At the top of an incubator's rear air duct, a panel carries the circulation fan and the temperature probe that reads the air returning to it. Taking the chamber's rear wall, its middle and the floor as datum, the panel continues a duct cover whose face is 65 mm out and whose top edge is at 1630 mm, under a ceiling at 1780 mm; the wall offers M4 threads 211 mm either side at 1670.5 and 1738 mm; the fan, 120 mm square and 25 mm deep with a 116 mm bore, is centred at 1711 mm and takes 4.8 mm screws at 105 mm pitch, which also hold a finger guard over the intake, on the panel's front; the M8 probe sits 78 mm to the left at the same height. Fan and probe must be replaceable from inside the chamber, which runs at 3 to 70 °C and is wiped with ethanol; yearly need is 400.

Fan and probe should come out together, without stripping the rest of the duct. They therefore get a panel of their own, held by four screws through 5 mm holes in its flanges.

It is a hat section of 0.8 mm 304, laser-cut and folded, with its face 65 mm off the wall in line with the cover below. The fan fits behind the face and leaves 39 mm to the wall, where the air turns downward. The intake is 116 mm wide, the same as the fan's bore, so the sheet masks no blade.

The panel is 147.5 mm high. It leaves 0.5 mm to the cover and 2 mm to the ceiling, enough to slip it in. The upper gap leaks little: along the face and both sides it is 2 x (400 + 2 x 65) = 1060 mm², a tenth of the intake's 10,570 mm².

Four 5.3 mm holes take the fan's screws. The probe's 8.3 mm hole lies 16 mm from the intake's edge, in the stream of returning air.

CAD program (OpenSCAD, mm):

```openscad
// Fan panel, as it stands in the cabinet: x from the wall's middle, z up from the floor under the cabinet.
// y runs rearward, and the chamber's rear wall lies at y = 495, not at 0.

$fn = 96;

SKIN = 0.8;
PLATE = 4;
PASS = 4.5;
WALL_Y = 495;
CEILING = 1780;
BAFFLE_X = 200;
BAFFLE_Y = 430;
BAFFLE_TOP = 1630;
HAT_FLANGE = 21;
FAN_Z = 1711;
FAN_PITCH = 105;
PROBE_X = -78;
FAN_SCREWS = [for (i = [-1, 1], k = [-1, 1]) [i * FAN_PITCH / 2, FAN_Z + k * FAN_PITCH / 2]];
HAT_SPAN = [BAFFLE_TOP + 0.5, CEILING - 2];
HAT_SCREWS = [for (s = [-1, 1], z = [HAT_SPAN[0] + 40, HAT_SPAN[1] - 40]) [s * (BAFFLE_X + 11), z]];

// Holes through the sheet that lies at this y; places are [x, z].
module pierce(at, size, places) {
    for (p = places)
        translate([p[0], at - PLATE, p[1]])
            rotate([-90, 0, 0])
                cylinder(d = size, h = 2 * PLATE);
}

function arc(centre, r, from, to, steps = 24) =
    [for (i = [0:steps]) let (a = from + (to - from) * i / steps) centre + r * [cos(a), sin(a)]];

// A symmetric outline from one half.
function both(half) =
    concat(half, [for (i = [len(half) - 1:-1:0]) [-half[i][0], half[i][1]]]);

// Left half of the sheet's face at depth d into the metal, with bends of inside radius t.
function face(d, t) = concat(
    [[-BAFFLE_X - HAT_FLANGE, WALL_Y - t + d]],
    arc([-BAFFLE_X - t, WALL_Y - 2 * t], t + d, 90, 0),
    arc([-BAFFLE_X + 2 * t, BAFFLE_Y + 2 * t], 2 * t - d, 180, 270)
);

// A panel that stands off the chamber's rear wall on two screwed flanges.
module hat(t = SKIN) {
    front = both(face(0, t));
    back = both(face(t, t));
    difference() {
        translate([0, 0, HAT_SPAN[0]])
            linear_extrude(HAT_SPAN[1] - HAT_SPAN[0])
                polygon(concat(front, [for (i = [len(back) - 1:-1:0]) back[i]]));
        pierce(WALL_Y, PASS + 0.5, HAT_SCREWS);
    }
}

difference() {
    hat();
    pierce(BAFFLE_Y, 116, [[0, FAN_Z]], $fn = 240);
    pierce(BAFFLE_Y, 5.3, FAN_SCREWS);
    pierce(BAFFLE_Y, 8.3, [[PROBE_X, FAN_Z]]);
}
```
